The welding torch on a robot is live, and the robot's tool flange must not be. This part lies between them. Datum: the flange's face and axis.

The flange is 80 mm across, with a 40 mm H7 recess in which a plastic liner begins 6 mm down. It has four M6 threads on a 63 mm circle at 45°, and a 6 mm ceramic pin on the same circle, at the top, which stands out 8 mm and locates the torch's mount. The screws run in insulating bushes, 8 mm outside, that pass through this part.

The torch mount is 78 mm across where it sits, with a 30 mm bore. A cable with 22 mm end pins is drawn through the middle. The tool weighs 6 kg. Spatter and metal dust settle on the joint, and welding voltage stays below 100 V. Make 300 a year.

It must insulate, stay flat under four screws and stand heat near the arc. Phenolic laminate does all three, where a soft plastic would creep and let the screws go slack. It is a round piece, but I don't turn it from rod: there the layers run along the axis, and a thin disc would split between them at the holes. I saw blanks from 12 mm sheet, so that the layers lie flat in the disc, turn them to the full height of 4 + 5.5 = 9.5 mm and drill the holes in a jig.

The disc is 4 mm thick and 82 mm across, so it stands out past both neighbours. Dust must then bridge 1 + 4 + 2 = 7 mm along its surface, instead of 4 mm on a flush edge.

A spigot of 39.9 mm centres it in the recess. It is 5.5 mm long, so it ends 0.5 mm short of the liner and the disc seats on the flange. The 30 mm bore matches the torch mount and passes the cable's pins.

The bush holes are 8.2 mm. The pin's hole is 6.6 mm, so the pin locates the mount itself and does not load the laminate.

The model, in CadQuery:

```python
"""Torch insulator."""

import cadquery as cq

CLEAR = {3: 3.4, 4: 4.5, 5: 5.5, 6: 6.6, 8: 9, 10: 11, 12: 13.5, 16: 18}
LEAD_IN = 0.5
FLANGE_D = 80
TOOL_CIRCLE = 63
TOOL_RECESS = 40
TOOL_BORE = 30
BUSH_D = 8
INSULATOR_T = 4

spigot = (
    cq.Workplane("XY")
    .circle(TOOL_RECESS / 2 - 0.05)
    .extrude(-5.5)
    .faces("<Z")
    .edges()
    .chamfer(LEAD_IN)
)

piece = (
    cq.Workplane("XY")
    .circle(FLANGE_D / 2 + 1)
    .extrude(INSULATOR_T)
    .edges("%CIRCLE")
    .chamfer(LEAD_IN)
    .union(spigot)
    .faces(">Z")
    .workplane()
    .hole(TOOL_BORE)
    .edges("%CIRCLE")
    .edges(cq.selectors.RadiusNthSelector(0))
    .chamfer(LEAD_IN)
)

# bush holes
piece = (
    piece.faces(">Z")
    .workplane(origin=(0, 0, INSULATOR_T))
    .polarArray(TOOL_CIRCLE / 2, 45, 360, 4)
    .hole(BUSH_D + 0.2)
)

# pin hole
result = (
    piece.faces(">Z")
    .workplane(origin=(0, 0, INSULATOR_T))
    .pushPoints([(0, TOOL_CIRCLE / 2)])
    .hole(CLEAR[6])
)
```
